- One of two bearings in the hub of a robot finger joint.
- Seat: a reamed 5 mm hole in an aluminium hub. The hub's end face is the datum, and is 7.4 mm across where a spring surrounds it.
- Pin: either ground to 2.98 mm or a stock dowel of 3.005 mm; both must turn freely.
- The fork's cheek stands 0.4 mm outside the end face and must not rub on the hub.
- Inside the hole, a ring magnet begins 3.2 mm from the end face.
- Load: up to 200 N standing still. Motion: up to 99 degrees, at 125 degrees a second.
- No seals; dry indoor air. The pin is greased at assembly.
- Quantity: 4,500 a year.

A ball bearing would not fit between a 3 mm pin and a 5 mm hole with this load, so the joint runs on phosphor bronze. The bush is turned and reamed.

Its sleeve is 2.6 mm long, which stays 0.6 mm short of the magnet. With the flange the bore is 2.9 mm long, and 200 N over 3 × 2.9 mm gives 23 MPa.

The flange is 0.3 mm thick, so 0.1 mm remains to the cheek, and bronze rather than aluminium does the rubbing. At 7 mm diameter it stays within the hub's 7.4 mm end and out of the spring's way.

The outside is 0.02 mm over the hole. Pressing should close the bore by about 0.01 mm, so it is made 3.03 mm and ends at 3.02 mm, which still clears the thicker dowel.

The model, in build123d:

```python
"""Hinge bush. z = 0 is the underside of its flange."""

import math
from collections import namedtuple
from build123d import *

PRESS, SWING_PRESS = 0.02, 0.03  # interference of a bush, which stops on its flange, and of the larger ones of the thumb's swing
SLIP = 0.02  # how much larger than the pin's nominal 3 mm the hinge bush's bore is once pressed in
LEAD_IN = 0.3
GUIDE_D = 2.5
GUIDE_BUSH_D = 3.5
GUIDE_LENGTH = 6
GUIDE_FLANGE_D = 4.5
GUIDE_FLANGE = 1
HINGE_PIN = 3
BUSH_D, BUSH_LENGTH, BUSH_FLANGE_D, BUSH_FLANGE, BUSH_CLOSING = 5, 2.6, 7, 0.3, 0.01  # pressing closes a bush's bore, so it is bored that much larger
SHAFT_D = 6
SWING_BUSH_D, SWING_BEARING, SWING_FLANGE_D, SWING_FLANGE = 8, 3, 9.4, 0.6  # bronze bushes
Bush = namedtuple("Bush", "bore d length flange_d flange press", defaults=[PRESS])
BUSHES = {"Hinge bush": Bush(HINGE_PIN + SLIP, BUSH_D, BUSH_LENGTH, BUSH_FLANGE_D, BUSH_FLANGE),  # it runs on stock dowels too, so its play comes off the bore
          "Guide bush": Bush(GUIDE_D, GUIDE_BUSH_D, GUIDE_LENGTH, GUIDE_FLANGE_D, GUIDE_FLANGE),
          "Swing bush": Bush(SHAFT_D + SWING_PRESS - PRESS, SWING_BUSH_D, SWING_BEARING - SWING_FLANGE, SWING_FLANGE_D, SWING_FLANGE, SWING_PRESS)}  # the tighter seat closes it further


def turned(outline, at=Plane.XY, mode=Mode.ADD):
    """Revolves corners (r, z) about the plane's normal; (r, z, radius) is reached by an arc."""
    edges = []
    for a, b in zip(outline, outline[1:] + outline[:1]):
        start, end = Vector(a[0], 0, a[1]), Vector(b[0], 0, b[1])
        if len(b) > 2:
            chord = end - start
            rise = abs(b[2]) - math.sqrt(max(b[2] ** 2 - chord.length ** 2 / 4, 0))
            edges.append(Edge.make_three_point_arc(start, (start + end) / 2 + Vector(chord.Z, 0, -chord.X).normalized() * math.copysign(rise, b[2]), end))
        elif (end - start).length > 1e-6:
            edges.append(Edge.make_line(start, end))
    return revolve(at * Face(Wire(edges)), Axis(at.origin, at.z_dir), mode=mode)


def bore(at, way, d, depth, mouth=0.0, point=False):
    """A hole from a point, with a countersink of diameter mouth and, if it is blind, the drill's point."""
    top = [(0, -0.01), (mouth / 2 + 0.01, -0.01), (d / 2, (mouth - d) / 2)] if mouth else [(0, 0), (d / 2, 0)]
    turned([*top, (d / 2, depth), (0, depth + point * 0.18 * d)], Plane(Vector(at), z_dir=Vector(way)), Mode.SUBTRACT)


name = "Hinge bush"

inner, d, length, flange_d, flange, press = BUSHES[name]
r = (d + press) / 2
with BuildPart() as bush:
    turned([(0, -length), (r - 0.15, -length), (r, LEAD_IN - length), (r, 0), (flange_d / 2, 0), (flange_d / 2, flange), (0, flange)])
    bore((0, 0, -length), (0, 0, 1), inner + BUSH_CLOSING, length + flange)

result = bush.part
```
